Nine main pins on each boom truck, 59.9 mm in diameter, have to be kept from sliding out and from turning in their plates. Each pin stands 11 mm out of the plate's flat outer face, and the plate has a tapped M10 hole 62 mm from the pin's axis. If the plate lost its own grip on the pin, friction in the bush could turn it with 1.2 kNm; the pins stay outdoors, must come out for repair, and 1,080 keepers are needed a year.

One flat piece can stop both movements if it is fixed to the pin and bolted to the plate. I laser cut it from 8 mm S355: a 44 mm radius round the pin, tapering to a 16 mm radius round the bolt.

The 60.1 mm hole slips over the pin, whose end then stands 3 mm proud for a fillet weld, made with the pin preheated. After welding, the keeper is zinc plated. To take the pin out, one undoes a single M10 bolt and pulls.

With the bolt 62 mm from the axis, 1.2 kNm puts about 19 kN on it. That is some 335 MPa in shear on the thread, below the roughly 480 MPa at which a grade 8.8 bolt shears. The keeper's arm bears about 100 MPa just outside the pin. The bolt's hole is 11 mm, so small errors don't matter.

The part in CadQuery (millimetres):

```python
"""Keeper."""

from math import acos, cos, sin
import cadquery as cq

FIT = 0.2
PIN_D = 60
PLAY = 0.1
KEEPER_T, KEEPER_R, KEEPER_ARM = 8, 44, 62
CLEAR = {6: 6.6, 8: 9, 10: 11, 12: 13.5, 16: 17.5, 20: 22}

END_R = 16

# The straight flanks touch both round ends at this angle from the arm.
angle = acos((KEEPER_R - END_R) / KEEPER_ARM)
big_x, big_y = KEEPER_R * cos(angle), KEEPER_R * sin(angle)
end_x, end_y = KEEPER_ARM + END_R * cos(angle), END_R * sin(angle)

result = (
    cq.Workplane("XZ")
    .moveTo(big_x, -big_y)
    .lineTo(end_x, -end_y)
    .threePointArc((KEEPER_ARM + END_R, 0), (end_x, end_y))
    .lineTo(big_x, big_y)
    .threePointArc((-KEEPER_R, 0), (big_x, -big_y))
    .close()
    .moveTo(0, 0)
    .circle((PIN_D - PLAY + FIT) / 2)
    .moveTo(KEEPER_ARM, 0)
    .circle(CLEAR[10] / 2)
    .extrude(KEEPER_T / 2, both=True)
)
```
